This is the turntable of a robot vacuum's laser scanner. It spins at 330 rpm on one bearing and carries the optics. Heights are from the floor; plan positions from the spin axis.

- Bearing 20 x 32 x 7 with 0.3 edge radii, at 67 to 74; its outer ring is bonded into this part.
- Belt: 1.5 mm round, at 69, from a pulley of 11 mm pitch diameter at 1,680 rpm.
- Top face at 77: optics on two M2 screws at (11.5, ±17.5); a 58 mm hood on three 2.2 screws, at radius 22 and 0°, 120°, 240°.
- Underneath, at 75: a 15 mm coil on the axis, with wires and a light path through the middle; a light barrier, foot 6.6 x 4, at radius 22 and 180°, its lead going up at 170°.
- Fixed floor below at 65.3, with index teeth up to 69.7 between radii 21.4 and 22.7; fixed wall at radius 30.6.
- 300,000 a year.

One moulding does four jobs here: turntable, belt wheel, bearing cup and sensor carrier. PC-ABS holds its shape well enough for a bonded bearing.

The belt wheel needs a pitch diameter of 11 × 1,680/330 = 56 mm. The groove sits in a rim 58 mm across, the same as the hood, and leaves 1.6 mm to the fixed wall. Two jaws in the mould form it. About 1.4 mm of wall remains behind its floor.

The deck is 2 mm thick, from 75 to 77. A cup hangs from it round the bearing, with a shoulder at 74. The bore leaves 0.04 mm for epoxy there and opens slightly downward, so it draws from the mould and the glue still centres the ring. The shoulder's corner has the bearing's own 0.3 mm radius.

Between cup and rim is an open ring for the light barrier, with a flat seat cut clear of the corner radii. A 5 mm hole on the axis passes the wires and the light.

The model, in FreeCAD:

```python
"""Scanner rotor."""

import math
import FreeCAD as App
import Part
from FreeCAD import Vector

WALL = 2
DRAFT = 1
CORNER, ROOT = 1, 0.6  # inside radii: between walls, and at the roots of ribs, bosses and thin walls
SMALL_CLEAR = 2.4
BELT_Z = 69
BELT_CORD = 1.5
ROTOR_PITCH_D = 56
SCANNER_BEARING_Z = 67
BEARING_D = 32
BEARING_W = 7
BEARING_EDGE = 0.3
SEAT_PLAY, SEAT_DRAFT = 0.04, 0.06  # the bearing's bonded seats: the epoxy's gap at the shoulder, and how far it opens from there
ROTOR_D = 58
ROTOR_Z = 77
ROTOR_RING_R = 22
OPTICS_SCREWS = [(11.5, 17.5), (11.5, -17.5)]


def polar(r, angle, about=(0, 0)):
    return about[0] + r * math.cos(math.radians(angle)), about[1] + r * math.sin(math.radians(angle))


def lean(height, draft=DRAFT):
    """How far a drafted wall leans over its height."""
    return height * math.tan(math.radians(draft))


def patch(at, w, h, z):
    x0, x1, y0, y1 = at[0] - w / 2, at[0] + w / 2, at[1] - h / 2, at[1] + h / 2
    return Part.makePolygon([Vector(x0, y0, z), Vector(x1, y0, z), Vector(x1, y1, z), Vector(x0, y1, z), Vector(x0, y0, z)])


def outline(*points):
    """A closed outline of (radius, z). A point (radius, z, r) is a corner with a radius."""
    corners = [Vector(point[0], 0, point[1]) for point in points]
    arcs, ends = [], []
    for i, point in enumerate(points):
        here = corners[i]
        if len(point) == 2:
            arcs.append(None)
            ends.append((here, here))
            continue
        r = point[2]
        back = (corners[i - 1] - here).normalize()
        ahead = (corners[(i + 1) % len(corners)] - here).normalize()
        half = back.getAngle(ahead) / 2
        reach = r / math.tan(half)
        start, end = here + back * reach, here + ahead * reach
        middle = here + (back + ahead).normalize() * (r / math.sin(half) - r)
        arcs.append(Part.Arc(start, middle, end).toShape())
        ends.append((start, end))
    edges = []
    for i, arc in enumerate(arcs):
        edges.append(Part.LineSegment(ends[i - 1][1], ends[i][0]).toShape())
        if arc:
            edges.append(arc)
    return Part.Wire(edges)


def holes(places, d, z0, z1):
    return [Part.makeCylinder(d / 2, z1 - z0, Vector(x, y, z0)) for x, y in places]


def turned(*points):
    """Revolves an outline of (radius, z) about an upright axis."""
    return Part.Face(outline(*points)).revolve(Vector(0, 0, 0), Vector(0, 0, 1), 360)


BARRIER, BARRIER_LEAD = (6.6, 4), polar(ROTOR_RING_R, 170)  # the light barrier's foot, and the hole for its lead
HOOD_SCREWS = [polar(ROTOR_RING_R, angle) for angle in (0, 120, 240)]
ROTOR_UNDER = ROTOR_Z - WALL


def belt_groove(pitch_d, r):
    """From the lower flank's edge to the upper one's."""
    floor = pitch_d / 2 - BELT_CORD / 2
    return [(r, BELT_Z - 1.2), (floor, BELT_Z - 0.6), (floor, BELT_Z + 0.6), (r, BELT_Z + 1.2)]


r, seat, low, top = ROTOR_D / 2, BEARING_D / 2 + SEAT_PLAY, BELT_Z - 2.3, SCANNER_BEARING_Z + BEARING_W
rotor = turned((2.5, ROTOR_UNDER), (seat - 1.5, ROTOR_UNDER, ROOT), (seat - 1.4, top), (seat, top, BEARING_EDGE), (seat + SEAT_DRAFT, SCANNER_BEARING_Z + 1.6), (seat + 0.4, SCANNER_BEARING_Z), (seat + 1.7, SCANNER_BEARING_Z),
               (seat + 1.9, ROTOR_UNDER, CORNER), (r - 3.3, ROTOR_UNDER, CORNER), (r - 3.1, low), (r, low), *belt_groove(ROTOR_PITCH_D, r), (r - 0.1, ROTOR_Z), (2.5, ROTOR_Z))

w, h, inset = BARRIER[0] + 0.2, BARRIER[1] + 0.2, 2 * lean(CORNER)
barrier_seat = Part.makeLoft([patch((-ROTOR_RING_R, 0), w, h, ROTOR_UNDER - CORNER),
                              patch((-ROTOR_RING_R, 0), w - inset, h - inset, ROTOR_UNDER)], True, True)
rotor = rotor.cut(barrier_seat)  # the light barrier's seat between the radii
rotor = rotor.cut(holes(HOOD_SCREWS + OPTICS_SCREWS, SMALL_CLEAR, ROTOR_UNDER, ROTOR_Z)
                  + holes([BARRIER_LEAD], 3.6, ROTOR_UNDER, ROTOR_Z))

result = rotor.removeSplitter()
Part.show(result)
```
